Upper half of a quadcopter's slide-in battery case. Origin: front end, middle, joint plane; x aft, z up, mm.

- The lower half is 96.35 × 32.5 at the joint. Self-tapping screws, 1.4 in diameter, come up to z 1.3 at (3.45, -12.7) and (10.85, 7.4), through a circuit board with its top at z -2.9, which must be clamped; and at (90.35, ±12.7), in 3.3 sockets with floors at z -3.7.
- Pouch cell: x 15.35 to 77.35, 30 wide, top z 4.0, long edges rounded by 2; it swells by up to 1.0.
- Power socket at the front: 11.3 wide, top z 2.6.
- The charger, near (8.75, -7.5), needs air.
- Bay: roof z 6.3. From x 66 its upper corners are filled at 45°, starting 14.2 from the middle. The pack mustn't enter upside down or rise at the tail.
- A 16 wide latch tongue, top z -4.6, reaches x 103.35. Fingers pinch it upward and pull; beyond 7° about x 79.55 it overstrains.
- 100,000 yearly.

The user's fingers need something to pinch against, so the lid carries a fixed grip above the tongue: 16 mm wide, 1.8 mm thick, ending level with it. Ribs and a lip take the pull. A rib under the grip meets the tongue at 7°, before it is overstrained.

I mould the lid in ABS with 1 mm walls, 1.1 mm along the sides, drawn straight from the joint. Its ceiling is at 5.0 mm, which leaves the cell its 1.0 mm. The long upper edges are chamfered by 2.2 mm to pass the bay's filled corners with 0.3 mm to spare. Inside, they leave 0.6 mm over the cell's rounded edges, where a pouch swells least. Turned over, the pack stops there, because its lower edges lack this chamfer.

Four bosses reach down to the screws. The front pair ends on the circuit board and clamps it, so the board needs no screws of its own. The rear pair enters the sockets and locates the two halves.

Two small pads near the tail come within 0.1 mm of the bay's roof and keep the latch engaged. Three slots above the charger let warm air out.

The model, in build123d:

```python
"""Battery lid, in the whole product's coordinates: the brief's origin lies at (-35.35, 0, 16.6)."""

import math
from collections import namedtuple
from build123d import *

THIN = 1.0  # walls of the battery case
DRAFT = 0.7
Tapper = namedtuple("Tapper", "d pilot clear well boss head head_h")
SMALL = Tapper(1.4, 1.1, 1.6, 3.1, 3.2, 2.7, 1.15)  # the case's self-tapping screws, with their holes and bosses
KEEL_Z = 10.5
BAY_FRONT = -35.4
BAY_TOP = 22.9
KEY = 2.2
HEADER_HALF = 5.8
PACK_FRONT, PACK_REAR, PACK_HALF, PACK_Z, PACK_H = BAY_FRONT + 0.05, 61.0, 16.25, KEEL_Z + 0.1, 12.0
PACK_SPLIT, PACK_TOP = PACK_Z + PACK_H / 2, PACK_Z + PACK_H
CHARGER_X = -28.1
CHARGER_Z = 12.9
CHARGER_T = 0.8
CHARGER_SCREWS = [(CHARGER_X - 3.8, -12.7), (CHARGER_X + 3.6, 7.4)]  # they close the case, and clamp the board in it
TAIL_SCREWS = [(55.0, -12.7), (55.0, 12.7)]
USB_X, USB_W = CHARGER_X - 0.6, 8.2  # opening for a micro-USB B socket
CHARGE_LAMP, LAMP_WINDOW = (CHARGER_X + 3.7, -13.7), 3.0
GRIP_X, GRIP_T, GRIP_R, GRIP_RIBS, GRIP_RIB_H, GRIP_LIP_H = 68.0, 1.8, 3.5, (63.2, 65.2), 0.5, (0.9, 2.4)  # lips: above, below
TONGUE_ROOT = 44.2
TONGUE_W = 16.0
TONGUE_T = 1.4
LATCH_LIFT = 7.0
LATCH_STOP_X = 66.0
ROOF_PAD, ROOF_PLAY = (49.0, 56.0, 6.0), 0.1  # x from, x to, y: the pack can't rise off its hook


def tan(degrees):
    return math.tan(math.radians(degrees))


def stack(*wires):
    """A solid with straight sides through level outlines."""
    return Solid.make_loft(list(wires), ruled=True)


def pin(x, y, root, tip, d, draft=DRAFT):
    """An upright boss, or the core pin of a hole: d at its tip, and wider toward its root."""
    plane = Plane((x, y, root), z_dir=(0, 0, tip - root))
    return Solid.make_cone(d / 2 + abs(tip - root) * tan(draft), d / 2, abs(tip - root), plane)


def oblong(x0, x1, y0, y1, z, grow=0.0, r=0.0):
    (x0, x1), (y0, y1) = sorted((x0, x1)), sorted((y0, y1))
    wire = Wire.make_polygon([(x0 - grow, y0 - grow, z), (x1 + grow, y0 - grow, z), (x1 + grow, y1 + grow, z), (x0 - grow, y1 + grow, z)])
    return Face(wire).fillet_2d(r + grow, wire.vertices()).outer_wire() if r else wire


def rib(x0, x1, y0, y1, root, tip, r=0.0, draft=DRAFT):
    """An upright rib, or the core of a pocket: these sizes at its tip, and wider toward its root."""
    return stack(oblong(x0, x1, y0, y1, root, abs(tip - root) * tan(draft), r), oblong(x0, x1, y0, y1, tip, 0, r))


def across(wire, half):
    """A side view, drawn at y = 0, pushed through to both sides."""
    return Solid.extrude(Face(wire).moved(Location((0, -half, 0))), (0, 2 * half, 0))


def pair(*solids):
    return [s for one in solids for s in (one, one.mirror(Plane.XZ))]


def key_corners(x, outward=0.0):
    """What lies aft of x beyond the chamfers of the pack's upper edges, which key it."""
    foot = PACK_TOP - KEY + outward * math.sqrt(2)
    wedge = Wire.make_polygon([(x, PACK_HALF + 2, foot - 2), (x, PACK_HALF + 2, foot + 6), (x, PACK_HALF - 6, foot + 6)])
    return pair(Solid.extrude(Face(wedge), (90 - x, 0, 0)))


def pack_half(outer_z, wall=0.0):
    """The case from the joint to its top or bottom, or with a wall the room in it."""
    sense = math.copysign(1, outer_z - PACK_SPLIT)
    taper, side = PACK_H / 2 * tan(DRAFT), 1.1 * wall
    return rib(PACK_FRONT + taper + wall, PACK_REAR - taper - wall, taper + side - PACK_HALF, PACK_HALF - taper - side, PACK_SPLIT - sense * wall, outer_z - sense * wall, r=2.4 - wall)


def pack_notches(lid):
    """Openings for the power socket and, in the tray, for the charging socket, the charging lamp and the latch's tongue."""
    board_top, half = CHARGER_Z + CHARGER_T, TONGUE_W / 2 + THIN
    socket = rib(PACK_FRONT - 1, PACK_FRONT + 2, -HEADER_HALF, HEADER_HALF, PACK_SPLIT + (-1 if lid else 1), board_top + 5.6 if lid else board_top - 0.05)
    usb = rib(USB_X - USB_W / 2, USB_X + USB_W / 2, PACK_HALF - 2, PACK_HALF + 1, PACK_SPLIT + 1, board_top - 0.6)
    lamp = rib(CHARGE_LAMP[0] - LAMP_WINDOW / 2, CHARGE_LAMP[0] + LAMP_WINDOW / 2, 2 - PACK_HALF, -1 - PACK_HALF, PACK_SPLIT + 1, board_top)
    latch = rib(PACK_REAR - 2, GRIP_X + 2, -half, half, PACK_SPLIT + 1, PACK_Z + THIN / 2)
    return [socket] if lid else [socket, usb, lamp, latch]


def grip_plan(x, z):
    """The latch's tongue or the grip above it, from x to its rounded end."""
    with BuildSketch(Plane.XY.offset(z)) as outline:
        with Locations((x, 0)):
            Rectangle(GRIP_X - x, TONGUE_W, align=(Align.MIN, Align.CENTER))
        fillet(outline.vertices().group_by(Axis.X)[-1], GRIP_R)
    return outline.sketch


def grip_ribs(z, lip):
    """Two ribs and the end's lip, on the face at z; a negative lip points down."""
    rise = math.copysign(GRIP_RIB_H, lip)
    with BuildPart() as ribs:
        with BuildSketch(Plane.XZ):
            for x in GRIP_RIBS:
                Polygon((x - 0.5, z), (x - 0.4, z + rise), (x + 0.2, z + rise), (x + 0.5, z), align=None)
            Polygon((GRIP_X - 1.4, z), (GRIP_X - 1.3, z + lip), (GRIP_X - 0.4, z + lip), (GRIP_X, z), align=None)
        extrude(amount=TONGUE_W, both=True)
        extrude(grip_plan(TONGUE_ROOT, z), 2 * abs(lip), both=True, mode=Mode.INTERSECT)
    return list(ribs.solids())


def pack_vents(z):
    """Slots above and below the charger."""
    with BuildSketch(Plane.XY.offset(z)) as vents:
        with Locations((CHARGER_X + 1.5, -7.5)), GridLocations(1, 2.4, 1, 3):
            SlotOverall(6, 1.2)
    return vents.sketch


def lid_room(wall=THIN):
    return pack_half(PACK_TOP, wall) - key_corners(PACK_FRONT - 1, -wall)


feet = [(x, y, CHARGER_Z + CHARGER_T) for x, y in CHARGER_SCREWS] + [(x, y, CHARGER_Z) for x, y in TAIL_SCREWS]
with BuildPart() as lid:
    add(pack_half(PACK_TOP))
    chamfer(lid.edges().group_by(Axis.Z)[-1], 0.5)
    add([*key_corners(PACK_FRONT - 1), lid_room(), *pack_notches(True)], mode=Mode.SUBTRACT)
    add([p for x, y, z in feet for p in (pin(x, y, PACK_TOP - 0.8, z + 0.3, SMALL.boss), pin(x, y, z + 0.3, z, SMALL.boss - 0.6, 45))])
    add([pin(x, y, z, PACK_TOP - 2.5, SMALL.pilot) for x, y, z in feet], mode=Mode.SUBTRACT)
    # grip; the latch's tongue stops on the rib under it before it is overstrained
    extrude(grip_plan(PACK_REAR - 0.5, PACK_SPLIT), GRIP_T)
    add(grip_ribs(PACK_SPLIT + GRIP_T, GRIP_LIP_H[0]))
    add(rib(LATCH_STOP_X - 1.1, LATCH_STOP_X, -4, 4, PACK_SPLIT + 0.5, PACK_Z + TONGUE_T + (LATCH_STOP_X - TONGUE_ROOT) * tan(LATCH_LIFT)))
    # two pads under the bay's roof
    x0, x1, y = ROOF_PAD
    pad = Wire.make_polygon([(x0, 0, PACK_TOP), (x0 + 2, 0, BAY_TOP - ROOF_PLAY), (x1 - 0.5, 0, BAY_TOP - ROOF_PLAY), (x1, 0, PACK_TOP)])
    add(pair(across(pad, THIN).translate((0, y, 0))))
    extrude(pack_vents(PACK_TOP), -THIN, mode=Mode.SUBTRACT)

result = lid.part
```
